One part must take a micro servo's torque from its last pinion to the user's arm: 0.31 N m at stall over 60 degrees each way, with 31 N sideways at the top. Heights are from its lower end. The pinion has 9 teeth, module 0.3, shift +0.54, at 6.45 centres and height 0.75 to 3; the ratio is 33 to 9. Above its teeth, on the same axis, a wheel of 3.58 radius turns at height 3 to 4.3.

A 3 x 7 x 2 bearing on a fixed post sits inside it at 0 to 2. A 5 x 8 x 2 bearing, at 4.55 to 6.55, comes on from above with the cover, whose top is at 6.95. The arm has a 25-tooth, 5 mm spline, stands up to 9.95 and takes an M2.5 screw.

A sensor coupling, 3.2 square with one corner cut by 0.7 and 1.45 high, enters from below to start at 2.1. Ribs 0.12 proud of its sides are crushed in the socket, so that it has no play. The sensor's shaft ends at 3.9. Fixed stop faces lie outside radius 4.15 at height 3 to 4.45, and must stop the part at 90 degrees each way. We need 4,000 a year and can hob from module 0.3.

Spline, stop lug and square socket are hard to reach with cutters, so a blank is metal injection moulded in 16MnCr5. The teeth set the play, so they are hobbed; after case-hardening of the wheel, both bearing seats are ground true to them.

The wheel has 33 teeth over a width of 2.1, loaded by 0.31 N m / 4.95 mm = 63 N. The lower bearing is pressed into a 6.992 recess inside the hub, which saves height.

The upper bearing has to pass over the spline, so the spline is 4.92 across and the journal 4.996, a slip fit. Its shoulder leaves 0.05 of end play.

A flat lug, 1.5 wide and out to radius 4.55, meets the stops with its side. The socket is 3.24 wide and 1.95 deep, with the cut corner, so the coupling fits one way only. The M2.5 thread is 3.8 deep, and 1.3 of steel stays between its drill hole and the socket.

The part in CadQuery (millimetres):

```python
"""Output gear, with its lower end at z = 20.3. With stock: the moulded blank, before its teeth are hobbed, its thread is cut and its two bearing seats are ground.
Spline, lug and socket are moulded, since no cutter here reaches them"""

import math
import cadquery as cq

BOSS_TOP = 27.25
LEAD_IN = 0.3
PRESSURE_ANGLE = 20
ADDENDUM, DEDENDUM, ROOT_FILLET = 0.92, 1.25, 0.38  # in modules
CUT_BACKLASH = 0.02
LAST_WHEEL = (0.3, 33, 0, CUT_BACKLASH)
SHIM_T = 0.1
END_PLAY = 0.05
PIN_BOSS_TOP = 19.5
FIRST_Z = PIN_BOSS_TOP + SHIM_T
FIRST_H = 1.3
THIRD_Z = FIRST_Z + FIRST_H + END_PLAY + SHIM_T
STACK_TOP = 24.6
SPLINE_D, SPLINE_ROOT, SPLINE_TEETH, SPLINE_TOP, SPLINE_END, SPLINE_CHAMFER = 4.92, 4.4, 25, 30.25, 27.4, 0.35  # 5 mm servo spline; the bearing passes over it
GROOVE_FLOOR, GROOVE_MOUTH = 0.12, 0.42
ARM_THREAD, ARM_PITCH, ARM_SINK = 2.5, 0.45, 2.9  # M2.5 arm screw
ARM_DEPTH, ARM_DRILL_DEPTH = 3.8, 4.6
UPPER_BEARING, UPPER_Z = (5, 8, 2), 24.85  # MR85
LOWER_BEARING, LOWER_Z = (3, 7, 2), 20.3
RING_T = 0.4
RING_RELIEF = 0.1
JOURNAL_D = UPPER_BEARING[0] - 0.004
RECESS_D = LOWER_BEARING[1] - 0.008
OUT_WHEEL_Z, OUT_WHEEL_TOP, HUB_D, SHOULDER_D = THIRD_Z, 23.15, 9, 5.5
LUG_R, LUG_W = 4.55, 1.5  # the lug, inside the hob's path, meets flat faces of the cover at 90 degrees each way
COUPLING_W, COUPLING_KEY, COUPLING_CORNER, COUPLING_H, COUPLING_PLAY = 3.2, 0.7, 0.4, 1.45, 0.02
GATE_ROOM = 0.5
COUPLING_Z = LOWER_Z + LOWER_BEARING[2] + RING_RELIEF


def level(z):
    return cq.Workplane("XY", origin=(0, 0, z))


def polar(radius, degrees):
    return radius * math.cos(math.radians(degrees)), radius * math.sin(math.radians(degrees))


def tip_radius(module, count, shift, backlash=0):
    return module * (count / 2 + ADDENDUM + shift)


def teeth(module, count, shift, backlash=0, turn=0):
    """Outline of an involute spur gear with a tooth on +x, turned by so many pitches."""
    angle = math.radians(PRESSURE_ANGLE)
    pitch_r = module * count / 2
    base_r, tip_r, root_r = pitch_r * math.cos(angle), tip_radius(module, count, shift), pitch_r - module * (DEDENDUM - shift)
    form_r = max(base_r, root_r + ROOT_FILLET * module)
    thickness = module * (math.pi / 2 + 2 * shift * math.tan(angle)) - backlash

    def half(radius):
        here = math.acos(min(1, base_r / radius))
        return math.degrees(thickness / (2 * pitch_r) + math.tan(angle) - angle - math.tan(here) + here)

    flank = [form_r + (tip_r - form_r) * (k / 4) ** 1.5 for k in range(5)]
    step, foot = 360 / count, half(root_r)
    toe = foot + math.degrees(ROOT_FILLET * module / root_r)
    outline = cq.Workplane("XY")
    for k in range(count):
        at = (k + turn) * step
        outline = (
            outline
            .bezier([polar(root_r, at - toe), polar(root_r, at - foot), polar(form_r, at - half(form_r))])
            .spline([polar(r, at - half(r)) for r in flank])
            .threePointArc(polar(tip_r, at), polar(tip_r, at + half(tip_r)))
            .spline([polar(r, at + half(r)) for r in reversed(flank)])
            .bezier([polar(form_r, at + half(form_r)), polar(root_r, at + foot), polar(root_r, at + toe)])
            .threePointArc(polar(root_r, at + step / 2), polar(root_r, at + step - toe))
        )
    return outline.close()


def keyed_square(play=0):
    """Section of the coupling; its cut corner lets it in one way only."""
    side = COUPLING_W / 2 + play
    key = side - COUPLING_KEY
    return (
        cq.Sketch()
        .polygon([(-side, -side), (side, -side), (side, key), (key, side), (-side, side), (-side, -side)])
        .vertices()
        .fillet(COUPLING_CORNER)
    )


stock = 0

wheel = level(0).circle(tip_radius(*LAST_WHEEL)) if stock else teeth(*LAST_WHEEL)
socket = keyed_square(COUPLING_PLAY)
shoulder = UPPER_Z - END_PLAY
gear = (
    cq.Workplane("XZ")
    .polyline([
        (0, LOWER_Z), (HUB_D / 2, LOWER_Z), (HUB_D / 2, OUT_WHEEL_TOP), (SHOULDER_D / 2, OUT_WHEEL_TOP), (SHOULDER_D / 2, shoulder),
        (JOURNAL_D / 2 + stock, shoulder), (JOURNAL_D / 2 + stock, BOSS_TOP - LEAD_IN), (SPLINE_D / 2, BOSS_TOP),
        (SPLINE_D / 2, SPLINE_TOP - SPLINE_CHAMFER), (SPLINE_D / 2 - SPLINE_CHAMFER, SPLINE_TOP), (0, SPLINE_TOP),
    ])
    .close()
    .revolve(360, (0, 0), (0, 1))
)
gear = gear.union(wheel.extrude(OUT_WHEEL_TOP - OUT_WHEEL_Z).translate((0, 0, OUT_WHEEL_Z)))

# stop lug
lug_x = math.sqrt(LUG_R**2 - (LUG_W / 2) ** 2)
lug = (
    level(OUT_WHEEL_TOP)
    .moveTo(0, -LUG_W / 2)
    .lineTo(lug_x, -LUG_W / 2)
    .threePointArc((LUG_R, 0), (lug_x, LUG_W / 2))
    .lineTo(0, LUG_W / 2)
    .close()
    .extrude(STACK_TOP - OUT_WHEEL_TOP)
)
gear = gear.union(lug)

# 5 mm servo spline
groove = (
    level(SPLINE_END)
    .polyline([
        (SPLINE_ROOT / 2, -GROOVE_FLOOR / 2), (SPLINE_D / 2, -GROOVE_MOUTH / 2), (SHOULDER_D / 2, -GROOVE_MOUTH / 2),
        (SHOULDER_D / 2, GROOVE_MOUTH / 2), (SPLINE_D / 2, GROOVE_MOUTH / 2), (SPLINE_ROOT / 2, GROOVE_FLOOR / 2),
    ])
    .close()
    .extrude(SPLINE_TOP - SPLINE_END)
    .val()
)
gear = gear.cut(cq.Workplane("XY").polarArray(0, 0, 360, SPLINE_TEETH).eachpoint(lambda place: groove.moved(place)))

# seat of the lower bearing, relieved over the inner ring
seat_r, mouth_r, relief_r = RECESS_D / 2 - stock, LOWER_BEARING[1] / 2 + LEAD_IN, LOWER_BEARING[1] / 2 - 1.5 * RING_T
seat_top = LOWER_Z + LOWER_BEARING[2]
seat = (
    cq.Workplane("XZ")
    .polyline([
        (0, LOWER_Z), (mouth_r, LOWER_Z), (seat_r, LOWER_Z + mouth_r - seat_r), (seat_r, seat_top),
        (relief_r, seat_top), (relief_r, COUPLING_Z), (0, COUPLING_Z),
    ])
    .close()
    .revolve(360, (0, 0), (0, 1))
)
gear = gear.cut(seat)

# socket for the coupling, with a lead-in and room for its gate mark
gear = gear.cut(level(COUPLING_Z).placeSketch(socket).extrude(COUPLING_H + GATE_ROOM))
reach = COUPLING_W / 2 + LEAD_IN
gear = gear.edges(
    cq.selectors.BoxSelector((-reach, -reach, COUPLING_Z - 0.01), (reach, reach, COUPLING_Z + 0.01), boundingbox=True)
).chamfer(LEAD_IN)

if not stock:
    gear = (
        gear
        .faces(">Z").workplane(origin=(0, 0, SPLINE_TOP)).cskHole(ARM_THREAD, ARM_SINK, 90, ARM_DEPTH)
        .faces(">Z").workplane(origin=(0, 0, SPLINE_TOP)).hole(ARM_THREAD - ARM_PITCH, ARM_DRILL_DEPTH)
    )

result = gear
```
